Our trolley needs a face that its column can be bolted to and taken off again. The column ends in a round foot, 340 mm across and 20 thick, with twelve clearance holes for M16 × 40 screws on a 300 mm circle, the first at 15° from x.

Below lies a welded frame of hollow sections with 12 mm corner radii, all level on top. One beam runs along y, from x = −65 to 15. Two lines of beams run along x, centred at y = ±130 and 80 wide; they start at x = −175 and go on past x = 200. All positions are from the column axis.

The column brings up to 7.2 kN·m of bending. A tray wall stands at x = −195. The tray's deck, 2 mm thick, lies on the frame, with an opening 344 mm square centred on the column. Make 12 a year.

I use a plate of S235, because it has to be welded to the frame. It is laser-cut 340 mm square, which holds the whole foot, with 20 mm corner radii. Its sides at y = ±170 end over the rounded corners of the frame's tubes, and that leaves a natural groove for the weld. On the left the tubes stand out 5 mm for a fillet. The deck's opening of 344 mm leaves only 2 mm round the plate, 3 mm too little for that fillet. So I ask the tray's designer to cut it 356 mm square: that leaves 8 mm round the plate, and 17 mm of deck to the tray's wall.

The bending puts 4 × 7.2 / (12 × 0.3) = 8 kN on the most loaded screw, which is light for M16. Thickness follows from the thread: the screws reach 20 mm below the foot, and 25 mm of plate takes all of that and keeps the tips 5 mm clear of the tubes underneath.

The laser leaves out the twelve holes: they are drilled 14 mm and tapped M16 after welding, so heat can't pull the circle out of true. The model below shows the finished plate, with the threads as plain 16 mm holes, so the laser's outline is taken from it without them.

CAD program (build123d, mm):

```python
"""Column seat."""

import math
from build123d import *

def polar(radius, angle):
    return radius * math.cos(math.radians(angle)), radius * math.sin(math.radians(angle))


def ring(circle_d, count, start=0):
    return [polar(circle_d / 2, start + 360 * k / count) for k in range(count)]


SEAT_W, SEAT_T, SEAT_R = 340, 25, 20
FOOT_SPOTS = ring(300, 12, 15)


def circles(spots, d, mode=Mode.SUBTRACT):
    with Locations(*spots):
        Circle(d / 2, mode=mode)


with BuildPart() as part:
    with BuildSketch():
        RectangleRounded(SEAT_W, SEAT_W, SEAT_R)
        circles(FOOT_SPOTS, 16)  # M16, drilled 14 and tapped after welding; not for the laser
    extrude(amount=SEAT_T)

result = part.part
```
